Five joints in a robot's neck have to be pulled tight by a child's thumb and stay tight, yet come apart again. Design the one small part that does this in all five; we need 7,500 a year.

In four joints a tab, 3 mm thick, sticks out through the plate that is to be held, and has a window 3.2 mm wide. In the fifth, the end of the held plate lies in such a window itself. From the held plate to the window's far end there is nominally 5.74 mm. Sheet thickness varies by 0.2 mm either way, and the worst joint clamps three sheets, so that gap can be anything from 5.1 to 6.3 mm.

A hand leaning on the head can pull on one joint with about 55 N. The robot also shakes a little as it moves. No tool and no glue.

A gap that varies by 0.6 mm either way, closed by thumb, points to a wedge. It is cut by laser from 3 mm birch plywood, which fits the 3.2 mm window, with the face grain along its length.

One edge is straight and lies on the plate. The other slopes at 10°, so the wedge moves 0.6 / tan 10° = 3.4 mm each way to take up the scatter. It jams while friction is above tan 5° = 0.09, which wood on wood exceeds.

At the nominal joint it is 5.8 mm high, slightly more than the gap. The nose reaches 9 mm ahead of that point, so even in the tightest joint it comes out about 2 mm beyond the tab. The slope runs 6.4 mm the other way, enough for the loosest. A round head of 3.5 mm radius gives the thumb something to push.

The pull of 55 N does not spread over the tab's full 3 x 3 mm. The window's end is square, and across the tab the slope falls away from it by 3 x tan 10° = 0.5 mm, so the wedge bears on one edge of the tab. Birch plywood takes roughly 20 MPa across its face grain, so the pull needs 55 / 20 = 2.8 mm², or 0.9 x 3 mm, and the wood dents by 0.9 x tan 10° = 0.16 mm to give it. The joint holds, but a hard lean can leave it slack, so as drawn it does not surely stay tight. The thumb can push the wedge up to 0.9 mm further in, for which the slope has room even in the loosest joint, but the next lean may dent fresh wood.

The window must change, not the wedge. Cut it 0.5 mm shorter and file its far end to the same 10° before the kit is packed, so that the gap is still 5.74 mm at the face where the wedge goes in and 5.2 mm where it comes out. The wedge then bears on the full 3 x 3 mm, at 55 / 9 = 6 MPa, well below 20, and its travel stays as above.

The part in CadQuery (millimetres):

```python
"""Peg. A small wedge that draws the neck's joints tight; 3.4 of travel each way takes up the scatter of three sheets"""

from math import cos, radians, sin, tan
import cadquery as cq

T = 3
WEDGE_TAPER = 10
PEG_R, PEG_EYE, PEG_NOSE = 3.5, 7, 9


def wedge_height(radius, eye, taper, x=0):
    """Height of a wedge's sloping back at x; x = 0 is the face of the tab that it locks."""
    return radius + radius / cos(radians(taper)) + (x - eye) * tan(radians(taper))


def wedge_outline(radius, eye, nose, taper):
    tangent = (eye - radius * sin(radians(taper)), radius + radius * cos(radians(taper)))
    tip = (-nose, wedge_height(radius, eye, taper, -nose))
    return (
        cq.Workplane("XY")
        .moveTo(*tangent)
        .lineTo(*tip)
        .lineTo(-nose, 0)
        .lineTo(eye, 0)
        .threePointArc((eye + radius, radius), tangent)
        .close()
    )


outline = wedge_outline(PEG_R, PEG_EYE, PEG_NOSE, WEDGE_TAPER)
result = outline.extrude(T).faces("<X").edges("|Z").fillet(1)
```
